The rod of our steering cylinder runs right through it and is 449 mm long, but our lathe takes 300 mm. It is therefore made in two lengths that meet at the piston. This is the length on the tiller side, 3,000 a year.

Measure from its outer tip:
- A rod end with an M10 × 1.5 thread, 20 mm deep, screws on, with an 8.4 mm jam nut behind it.
- The rod then slides in a 12 H7 bush and through seals for a 12 mm rod. They are pushed on over the tip.
- The piston, 10 mm long with a 9 mm bore, has its front face at 235 mm.
- Behind it the tail length begins, with a 9 mm bore 16 mm deep and then an M8 thread 14 mm deep.

The joint must clamp the piston and keep both lengths in line. Thrust is 2.1 kN each way, 3.1 kN at proof, over up to 480 mm between pivots. The outside stands in salty damp air.

Salty air and sliding seals call for stainless 316, turned, ground to 11.94 mm and hard-chromed to 12 f7. Taken as a pinned strut of 480 mm, a 12 mm rod buckles at 8.4 kN, four times the thrust.

The M10 nose is 30 mm long and smaller than the seals' lips, and a 2.5 mm bevel leads them up to full diameter.

At 235 mm a shoulder takes the piston. Behind it one 8.97 mm journal runs through the piston and on into the tail length, so the same surface centres both. It ends 2 mm short of the tail's pilot floor, so the faces clamp on the piston and not at the bottom of the bore. An M8 stud follows, with 12 mm of thread. At 8 N m it clamps with about 5 kN, more than the 3.1 kN that could open the joint.

To tighten it without gripping the chrome, the tip has a broached hexagon socket, 5 mm across flats and 5 mm deep. The finished piece is 273 mm long and fits the lathe.

CAD program (CadQuery, mm):

```python
"""Front rod."""

import math
import cadquery as cq

NOSE_X = -355
STROKE, RETRACT = 150, 51  # the whole travel, and what is left of it inward
BARREL_L = 192
SPIGOT_L = 16
BALL_Z = 43
ROD_SIZE = 12
ROD_PLAY = 0.06  # f7 once it is chromed
NOSE_THREAD = 10
NOSE_L = 30
NOSE_TIP = 1
BEVEL_L = 2.5
LEAD_L = 1.5
JOURNAL_D, JOURNAL_PLAY, PILOT_L = 9, 0.03, 16  # the journal centres the piston and the tail rod
STUD_THREAD = 8
STUD_L = 14
STUD_FREE = 2
KEY_AF, KEY_L, KEY_DRILL, KEY_DRILL_L = 5, 5, 5.1, 6.5  # a hexagon socket in each outer end tightens the joint
ROD_D = ROD_SIZE - ROD_PLAY
REAR_X = -BALL_Z
PISTON_L = BARREL_L - 2 * SPIGOT_L - STROKE
PISTON_X = REAR_X - SPIGOT_L - RETRACT - PISTON_L / 2
FRONT_ROD_L = PISTON_X - PISTON_L / 2 - NOSE_X
JOURNAL_END = FRONT_ROD_L + PISTON_L + PILOT_L - STUD_FREE
STUD_END = JOURNAL_END + STUD_L
ROD_NOSE = [(NOSE_THREAD - 2 * NOSE_TIP, 0), (NOSE_THREAD, NOSE_TIP), (NOSE_THREAD, NOSE_L), (ROD_D, NOSE_L + BEVEL_L)]
ROD_STUD = [(ROD_D, FRONT_ROD_L), (JOURNAL_D - JOURNAL_PLAY, FRONT_ROD_L), (JOURNAL_D - JOURNAL_PLAY, JOURNAL_END - LEAD_L),
            (STUD_THREAD, JOURNAL_END), (STUD_THREAD, STUD_END - NOSE_TIP), (STUD_THREAD - 2 * NOSE_TIP, STUD_END)]


def turned(*outline):
    """A solid of revolution about z, from its (diameter, z) corners."""
    return (
        cq.Workplane("XZ")
        .polyline([(d / 2, z) for d, z in outline])
        .close()
        .revolve(360, (0, 0, 0), (0, 1, 0))
    )


def solid_of(outline):
    """The same, closed to the axis at both ends."""
    return turned((0, outline[0][1]), *outline, (0, outline[-1][1]))


def drilled(d, z, way):
    """The end of a hole whose full diameter stops at z, with the drill's point."""
    return [(d, z), (0, z + way * d / 2 / math.tan(math.radians(59)))]


def key_socket():
    """A broached hexagon with chip room under it, from z = 0 upward."""
    return (
        cq.Workplane("XY")
        .polygon(6, KEY_AF / math.cos(math.pi / 6))
        .extrude(KEY_L)
        .union(turned((0, 0), (KEY_DRILL, 0), *drilled(KEY_DRILL, KEY_DRILL_L, 1)))
    )


rod = solid_of(ROD_NOSE + ROD_STUD).cut(key_socket())

result = rod
```
